The heat sink in our power unit stands 89 mm tall on a narrow foot. With its semiconductors it weighs about 0.26 kg. When the box is set down hard, at say 10 g, that makes 26 N, and the sink must not rock and strain the soldered leads. Tie its top to the box's rear wall.

Take the wall's inner face as x = 0, the sink's top as z = 0, and the middle of the sink's 6 mm base plate as y = 0. The sink's near end is at x = -51. It has M3 threads in its top at x = -57 and -71, y = 0. The wall has 4 mm holes at y = 1 and 13, z = 10.4, for M3 screws put in from outside. There is room from y = -20 to 25 and up to z = 30. Cooling air passes below z = 0. We build 3,000 boxes a year.

Two faces at right angles need joining, so the stay is an L with one fold, laser cut from 1 mm galvanised sheet, which needs no paint inside the box.

The long leg is 77 mm and lies on the sink's top, above the cooling air. Two 3.4 mm holes take its screws, and the pair stops it from turning. The short leg rises 16.4 mm against the wall. It carries two clinched M3 nuts in 4.2 mm holes, because nobody can hold a loose nut there. The 4 mm wall holes take up the tolerance.

The strip is 26 mm wide, which covers both pairs of screws. A push along the box bends the fold: 26 N x 9.9 mm over a section of 26 x 1² / 6 gives 59 MPa, well below the steel's yield, even if the foot takes no share.

The part in CadQuery (millimetres):

```python
"""Sink stay. Ties the top of the heat sink to the rear wall.

Drawn from the box's origin: the brief's datum lies at x = 96, y = 13, z = 107.6, with the axes the same way round.
"""

import cadquery as cq

SIDES = (1, -1)
FLOOR_Z = 7
SHEET = 1
BEND_R = 1
END_X = 97
CLINCH_HOLE = 4.2
M3_CLEAR = 3.4
POST_H = 10
BOARD = (176, 76, 1.6)
BOARD_Z = FLOOR_Z + POST_H
BOARD_TOP = BOARD_Z + BOARD[2]
SINK_Y = 10
SINK_BASE = 6
SINK_FINS = 11
SINK_PITCH = 8
SINK_FIN = 2
SINK_H = SINK_FINS * SINK_PITCH + SINK_FIN / 2
STAY_X = 19
STAY_Y = 20
STAY_W = 26
STAY_Z = BOARD_TOP + SINK_H
STAY_TOP = 124
STAY_HOLES, STAY_NUTS = [(x, SINK_Y + SINK_BASE / 2) for x in (25, 39)], [(STAY_Y + 6 * s, 118) for s in SIDES]  # x, y on the sink; y, z on the rear wall


x, r = END_X - SHEET, BEND_R + SHEET
stay = (
    cq.Workplane("XZ", origin=(0, STAY_Y, 0))
    .moveTo(STAY_X, STAY_Z)
    .lineTo(x - r, STAY_Z)
    .tangentArcPoint((r, r))
    .lineTo(x, STAY_TOP)
    .lineTo(x - SHEET, STAY_TOP)
    .lineTo(x - SHEET, STAY_Z + r)
    .tangentArcPoint((-BEND_R, -BEND_R))
    .lineTo(STAY_X, STAY_Z + SHEET)
    .close()
    .extrude(STAY_W / 2, both=True)
    .copyWorkplane(cq.Workplane("XY", origin=(0, 0, STAY_TOP)))
    .pushPoints(STAY_HOLES)
    .hole(M3_CLEAR)
    .copyWorkplane(cq.Workplane("YZ", origin=(END_X, 0, 0)))
    .pushPoints(STAY_NUTS)
    .hole(CLINCH_HOLE)
)

result = stay
```
